A drone's battery slides in from the front between two side walls and hangs by a runner on each flank. This part carries the left runner.

Measure from the wall's inner face, from the plane where the battery must stop, and from the runner's underside.
- Runner: 2.5 mm high; its tip is 5 mm from the wall, and the battery's flank 8 mm.
- The battery's front cap is wider than its body and reaches to 1.5 mm from the wall. It must come to rest at the stop plane.
- The 2 mm wall starts 1 mm behind that plane. It has 3.4 mm holes 18, 81 and 145 mm behind the plane, 5 mm below the runner's underside.
- Free length: 153 mm. Free height above the runner's underside: 30 mm, but from 13.8 mm up the heads of the battery's lid screws pass 5.6 mm from the wall.
- A gloved hand offers the battery up to 2 mm too high or too low.
- Load: half of 3.1 kg at 3 g, 46 N. Rain and dust get in.
- Yearly need: 120.

Sliding, stopping and catching a badly aimed battery can all be done by one bar with a groove. At 120 a year I sinter it from PA12, which slides well dry and needs no tool for the flared mouth.

The bar is 7.5 mm thick, which leaves 0.5 mm to the battery's flank. The groove is 3 mm deep and 3 mm high, so the runner has 0.5 mm of play in height and at its tip. Over the first 10 mm the groove opens by 3 mm up and down, more than the 2 mm of bad aim.

Below the groove the bar is 12 mm deep. That carries the 46 N and gives room for three 2.3 mm pilot holes, into which thread-forming screws go through the wall. Above the groove a 2 mm lip is enough, as it only keeps the runner from lifting.

The front face lies in the stop plane, where the battery's cap meets it over 6 mm of width. The groove is open at the rear, so dirt is pushed out.

The part in FreeCAD (millimetres):

```python
"""Left guide, as seen from the drone's front. In the drone's coordinates, y to the rear and z up: the wall's inner face is
at x = -94, the stop plane at y = -118 and the runner's underside at z = 433. Built on the right side, then mirrored."""

import FreeCAD as App
import Part
from FreeCAD import Vector

PILOT = {2.2: 1.8, 2.9: 2.3}  # holes for thread-forming screws
DECK_X = 94
BAY_REAR = 35
RAIL_PLAY = 0.5
GUIDE_LOW, GUIDE_LIP, GUIDE_FLARE, GUIDE_LEAD = 421, 2, 3, 10  # the mouth opens 3 mm up and down over 10
GUIDE_SCREWS = [(y, 428) for y in (-100, -37, 27)]
PACK_Z = 351
PACK_SEAM = -118
CASE_W = 172
RIB = (3, 2.5)
RUNNER_Z = 82
X = Vector(1, 0, 0)


def bore(places, d, depth):
    """Holes that go in from each place, against the x axis."""
    return [Part.makeCylinder(d / 2, depth, place, -X) for place in places]


def block(xs, ys, zs):
    return Part.makeBox(xs[1] - xs[0], ys[1] - ys[0], zs[1] - zs[0], Vector(xs[0], ys[0], zs[0]))


def guide_outline(grow):
    """The groove for the battery's runner, seen from the side."""
    floor, roof = PACK_Z + RUNNER_Z - grow, PACK_Z + RUNNER_Z + RIB[1] + RAIL_PLAY + grow
    points = [(PACK_SEAM, floor - GUIDE_FLARE), (PACK_SEAM + GUIDE_LEAD, floor), (BAY_REAR - 2, floor), (BAY_REAR - 2, roof),
              (PACK_SEAM + GUIDE_LEAD, roof), (PACK_SEAM, roof + GUIDE_FLARE)]
    return Part.Face(Part.makePolygon([Vector(face, y, z) for y, z in points + points[:1]]))


face = CASE_W / 2 + RAIL_PLAY
part = guide_outline(GUIDE_LIP).extrude(X * (DECK_X - face))
part = part.fuse(block((face, DECK_X), (PACK_SEAM, BAY_REAR - 2), (GUIDE_LOW, PACK_Z + RUNNER_Z))).removeSplitter()
part = part.cut(guide_outline(0).extrude(X * RIB[0]))
part = part.cut(bore([Vector(DECK_X, y, z) for y, z in GUIDE_SCREWS], PILOT[2.9], 10)).removeSplitter()

result = part.mirror(Vector(0, 0, 0), X)
Part.show(result)
```
